Design the front rim of a round, wall-hung sauna gauge. It holds the glass and everything behind it in place for good; the front is never reopened.

Interfaces, measured back from the glass's front face:
- Glass: 97 mm diameter, resting on a rubber cushion that pushes it forward. The rim must keep that cushion squeezed.
- Case: an aluminium collar, 98.6 mm outside, whose edge is 1.3 mm back. About 6 mm back the collar turns inward at 45 degrees, down to a 95 mm wall.

Other needs:
- clear view of at least 90 mm diameter
- outside diameter 110 mm at most
- no more than 1.5 mm in front of the glass
- bright finish that survives steam at 100 °C
- 30,000 a year, closed by hand-fed machine with no loose fasteners

The case's inward slope is the only thing behind the glass to pull on, so I hook the bezel under it. The bezel is drawn from 0.5 mm 3003 aluminium with a straight skirt, 99 mm inside, which slides over the collar with 0.2 mm all round. At assembly the skirt's end is rolled in at 45 degrees and finishes in a 0.5 mm straight edge lying on the slope. Rolling at a set load takes up the stack's tolerances; 30,000 a year pays for the tool.

The window is punched at 93 mm. Beside it a flat land nearly 0.5 mm wide presses on the glass. From there the metal rises into a rounded bead that stands 0.9 mm in front of the glass and turns down into the skirt, 100 mm across. The bead stiffens the thin rim. The land's tight corner is restruck after drawing. Polishing comes before assembly; how long the shine lasts in steam is to be tested.

CAD program (OpenSCAD, mm):

```openscad
// Bezel.

$fn = 96;

SHEET = 0.5; // case and bezel
BEND_R = SHEET; // inside radius of restruck corners
// mid-sheet radii, restruck and drawn
MID_R = BEND_R + SHEET / 2;
DRAW_R = 2.5 * SHEET;
SHOULDER_Z = 14; // where the dial seats and centres on the 45 degree shoulder
DIAL_D = 95.5;
DIAL_T = 0.8;
GLASS_GAP = 4; // from the dial's face
GLASS_T = 2;
BEZEL_D = 100;
WINDOW_D = 93;
ROLL_L = 0.5; // the skirt's edge that lies on the shoulder
BEAD_R = 1.5; // mid-sheet radius
BEAD_DIP = 35; // degrees that the bead runs past its crown
DIAL_FACE_Z = SHOULDER_Z + DIAL_T;
GLASS_Z = DIAL_FACE_Z + GLASS_GAP;
BEZEL_Z = GLASS_Z + GLASS_T;

rolled = true;

// The point at distance r and an angle in degrees from a centre.
function polar(centre, r, angle) = centre + r * [cos(angle), sin(angle)];

// The points of an arc between two angles, without its first point.
function arc(centre, r, from, to) =
    let (steps = ceil($fn * abs(to - from) / 360))
    [for (i = [1:steps]) polar(centre, r, from + (to - from) * i / steps)];

// The point at radius r that lies so deep under the dial's conical seat.
function on_shoulder(r, depth) =
    [r, SHOULDER_Z + r - DIAL_D / 2 - depth / sin(45)];

// The lip's underside is z = 0. The skirt is drawn straight, and rolled under the case's shoulder.
module bezel(rolled = true) {
    wall = (BEZEL_D - SHEET) / 2;
    land = wall - BEAD_R - (BEAD_R + MID_R) * sin(BEAD_DIP);
    roll_r = DRAW_R + SHEET;
    rolled_foot = on_shoulder(wall, 1.5 * SHEET)[1] + roll_r * tan(45 / 2) - BEZEL_Z;
    foot = rolled_foot - (rolled ? 0 : roll_r * PI / 4 + ROLL_L);

    half = SHEET / 2;
    // centres of the bend, the bead and the roll
    bend = [land, half + MID_R];
    bead = [wall - BEAD_R, half + MID_R - (MID_R + BEAD_R) * cos(BEAD_DIP)];
    roll = [wall - roll_r, foot];

    outer = polar(roll, roll_r + half, -45);
    inner = polar(roll, roll_r - half, -45);

    profile = concat(
        // outer face, from the window down to the skirt's foot
        [[WINDOW_D / 2, SHEET], [land, SHEET]],
        arc(bend, MID_R - half, -90, BEAD_DIP - 90),
        arc(bead, BEAD_R + half, 90 + BEAD_DIP, 0),
        [[wall + half, foot]],
        rolled
            ? concat(
                arc(roll, roll_r + half, 0, -45),
                [polar(outer, ROLL_L, -135), polar(inner, ROLL_L, -135), inner],
                arc(roll, roll_r - half, -45, 0)
            )
            : [[wall - half, foot]],
        // inner face, back up to the window
        [[wall - half, bead[1]]],
        arc(bead, BEAD_R - half, 0, 90 + BEAD_DIP),
        arc(bend, MID_R + half, BEAD_DIP - 90, -90),
        [[WINDOW_D / 2, 0]]
    );

    rotate_extrude($fn = 360)
        polygon(profile);
}

bezel(rolled);
```
